- Last gear of a toy robot's wheel drive, fixed to the wheel's axle.
- It has 42 teeth, module 0.5, 20 degrees, and meshes at 13.0 mm centres with a 10-tooth acetal pinion of profile shift +0.45.
- Datum: the case lid's inner face, w into the case.
- The pinion's teeth run from w 0.15 to 5.5. There its own wheel begins, which reaches to 3.2 mm from this gear's axis and ends at w 7.9.
- The case's floor is at w 8.4; its wall leaves a radius of 11.2 mm.
- The axle is 3 mm, knurled, with a collar that ends at w 0.15.
- It turns at 102 rpm with 33 mN m. When a child leans on the robot and pushes, it sees 0.40 N m.
- Greased, and closed to dust.
- 200,000 a year.

The rare push of 0.40 N m decides the teeth, not the motor. It puts 400 / 10.5 = 38 N on them. I use nearly all the width before the neighbouring wheel: 4.6 mm, from w 0.5 to 5.1.

With sharp corners at their roots, the teeth would be 0.82 mm thick there, 1.05 mm below a load at the tip, and would see 6 x 38 x 1.05 / (4.6 x 0.82²) = 77 MPa, where acetal yields at about 65. So the roots have a radius of 0.3 mm. The weakest section is 0.86 mm thick and 0.85 mm below the load, and sees 6 x 38 x 0.85 / (4.6 x 0.86²) = 57 MPa, which acetal takes for a short time. It also runs well in grease. The rounding ends 9.92 mm from the axis, and the pinion touches the flanks only from 10.15 mm outward.

The profile shift is −0.45, which balances the pinion's and keeps the 13.0 mm centres.

The hub goes on past the teeth to w 8.25, so the knurl holds over 7.5 mm between the bore's lead-ins. On that side it is at most 5.6 mm across and passes 0.4 mm under the neighbouring wheel. It bears against the collar at one end and has 0.15 mm of play to the case's floor at the other.

Both sides are dished to a 1.8 mm web, so that a thick middle doesn't shrink and pull the teeth out of round.

The part in CadQuery (millimetres):

```python
"""Output gear. Its teeth, rounded at the roots, bear 0.4 N m from a child who leans on the robot and pushes it, at 57 MPa.

x runs along the axle, into the case; the lid's inner face is at x = 8, so w = x - 8.
"""

import math
import cadquery as cq

DRAFT = 1.0
PLAY = 0.15  # a side, in moulded bearings and pockets
INNER, OUTER = -1, 1
PRESS = 0.05
AXLE_D = 3
HUB_D = 6.2
MODULE, SHIFT, BACKLASH = 0.5, 0.45, 0.08
ROOT_R = 0.3  # rounds the roots of the teeth
STAGES = [(8, 32), (10, 38), (10, 42)]  # pinion and wheel teeth, from the motor down: 63.8 to 1
OUTPUT_WHEEL = (8.5, 13.1)
CASE_X = 8
CASE_FLOOR_X = 16.4


def turned(section):
    """A section of (place along the axle, radius) revolved about the axle."""
    return cq.Workplane("XY").polyline(section).close().revolve(360, (0, 0), (1, 0))


def peg(start, end, d, lean=0):
    """A round boss, d across at start, narrowing by the draft angle."""
    end_r = d / 2 - abs(end - start) * math.tan(math.radians(lean))
    return turned([(start, 0), (start, d / 2), (end, end_r), (end, 0)])


GEAR_ENDS = (CASE_X + PLAY, CASE_FLOOR_X - PLAY)


def teeth(plane, count, shift, phase=0):
    """A spur gear's outline, 20 degrees, with rounded roots; with phase 0 a tooth points along the train."""
    pressure = math.radians(20)
    pitch_r = MODULE * count / 2
    base, tip, root = pitch_r * math.cos(pressure), pitch_r + MODULE * (1 + shift), pitch_r - MODULE * (1.25 - shift)
    middle = root + ROOT_R  # where the roundings have their centres; each runs into its flank at start
    start = math.hypot(base, math.sqrt(middle**2 - base**2) - ROOT_R)

    def involute(r):
        a = math.acos(min(base / r, 1))
        return math.tan(a) - a

    def half(r):
        thickness = MODULE * (math.pi / 2 + 2 * shift * math.tan(pressure)) - BACKLASH / 2
        return thickness / (2 * pitch_r) + involute(pitch_r) - involute(r)

    def polar(r, angle):
        return cq.Vector(r * math.cos(angle), r * math.sin(angle))

    foot_angle = half(middle) + ROOT_R / base
    for k in range(count):
        axis = 2 * math.pi * (k + phase) / count
        at = lambda r, s: polar(r, axis + s * half(r))
        foot = lambda r, s: polar(r, axis + s * foot_angle)

        def rounding(s):
            centre = foot(middle, s)
            return centre + (at(start, s) + foot(root, s) - centre * 2).normalized() * ROOT_R

        first, corner = foot(root, -1), at(tip, 1)
        plane = plane.lineTo(first.x, first.y) if k else plane.moveTo(first.x, first.y)
        plane = (
            plane.threePointArc(rounding(-1), at(start, -1))
            .threePointArc(at((start + tip) / 2, -1), at(tip, -1))
            .lineTo(corner.x, corner.y)
            .threePointArc(at((start + tip) / 2, 1), at(start, 1))
            .threePointArc(rounding(1), foot(root, 1))
        )
    return plane.close()


def bore(start, end, d):
    """A bore along x with a lead-in at both ends."""
    return turned([
        (start, 0), (start, d / 2 + 0.15), (start + 0.3, d / 2),
        (end - 0.3, d / 2), (end, d / 2 + 0.15), (end, 0),
    ])


def output_gear_dish(side):
    """The recess between hub and rim, on one side of the web."""
    face, web = OUTPUT_WHEEL[side == OUTER], sum(OUTPUT_WHEEL) / 2 + side * 0.9
    dish = turned([(face, HUB_D / 2), (web, HUB_D / 2 + 0.1), (web, 8), (face, 8.1)])
    return dish.faces("<X" if side == OUTER else ">X").edges().fillet(0.4)


wheel = teeth(
    cq.Workplane("YZ", origin=(OUTPUT_WHEEL[0], 0, 0)), STAGES[2][1], -SHIFT, 0.5
).extrude(OUTPUT_WHEEL[1] - OUTPUT_WHEEL[0])

result = (
    wheel
    .union(peg(OUTPUT_WHEEL[0], GEAR_ENDS[0], HUB_D))
    .union(peg(OUTPUT_WHEEL[1], GEAR_ENDS[1], HUB_D - 0.6, DRAFT))
    .cut(output_gear_dish(INNER))
    .cut(output_gear_dish(OUTER))
    .cut(bore(*GEAR_ENDS, AXLE_D - PRESS))
)
```
